Four sensor arms meet at the top of a mast, and you design the walls of the hub that joins them. The hub's floor and its upper rim are mild steel plates, 130 mm square with 12 mm corner radii. Your part stands between them and keeps them 100 mm apart.

Datum: the top of the floor plate, on the mast's axis. Each of the four sides takes an arm flange, 96 mm wide and 88 mm high, centred 54 mm up. Four M6 screws hold it from outside, 64 mm apart across and 62 mm in height. In the middle of each flange, three cables enter through a rubber bung made for a 30 mm hole; their 15 mm plugs pass there too.

A knock of 100 N can come sideways on a sensor 415 mm from the axis. Rain and sun, -20 to 65 °C. One per machine, 40 a year.

The plates already have the outline of a square tube, so a sawn length of 130 x 130 x 6 mm S235 tube makes all four walls with no corner welds. Cut to 100 mm, it is welded to both plates.

The 12 mm corners leave 106 mm of flat on each side, enough for the 96 mm width of the flange. In height it reaches 54 + 44 = 98 mm, only 2 mm below the rim's seam, where a raised weld would hold it off the wall. That weld must be ground flush, and a square end would leave it little depth. So the tube's upper end has a 3 mm bevel all round its outside: the weld fills it, and is still 3 mm deep once it is ground.

The 6 mm wall carries the M6 threads directly, with one diameter of engagement, so no nuts are needed inside. The knock makes 100 x 0.35 = 35 N m at the wall. Over the 64 mm screw spacing that is 550 N, shared by two screws: 275 N each.

Each side has a 30 mm cable hole, 54 mm up, with the four screw holes round it. The cable holes are drilled before welding. The threads come after, when the walls have finished moving.

The model, in CadQuery:

```python
"""Hub box."""

import cadquery as cq

PLATE_T = 6
HUB, HUB_T, HUB_R, HUB_Z, HUB_H = 130, 6, 12, 1636, 100
ARM_Z = 1696
FLANGE_HOLES = (64, 62)
HUB_HOLE = 30
RIM_BEVEL = 3  # for the weld to the rim, which is ground flush under the flanges
SIDES = (-1, 1)


def grid(pitch, centre=(0, 0)):
    """The four corners of a hole pattern."""
    return [(centre[0] + i * pitch[0] / 2, centre[1] + j * pitch[1] / 2) for i in SIDES for j in SIDES]


def square_tube(size, wall, radius, length):
    inner = size - 2 * wall
    bore = cq.Workplane("XY").box(inner, inner, length, centered=(True, True, False)).edges("|Z").fillet(radius - wall)
    return (
        cq.Workplane("XY")
        .box(size, size, length, centered=(True, True, False))
        .edges("|Z")
        .fillet(radius)
        .cut(bore)
    )


HUB_CABLE_Z = ARM_Z - HUB_Z - PLATE_T

box = square_tube(HUB, HUB_T, HUB_R, HUB_H)
box = box.newObject(box.faces(">Z").val().outerWire().Edges()).chamfer(RIM_BEVEL)
for plane in ("XZ", "YZ"):
    holes = (
        cq.Workplane(plane, origin=(0, 0, HUB_CABLE_Z))
        .circle(HUB_HOLE / 2)
        .pushPoints(grid(FLANGE_HOLES))
        .circle(3)  # M6
        .extrude(HUB, both=True)
    )
    box = box.cut(holes)

result = box
```
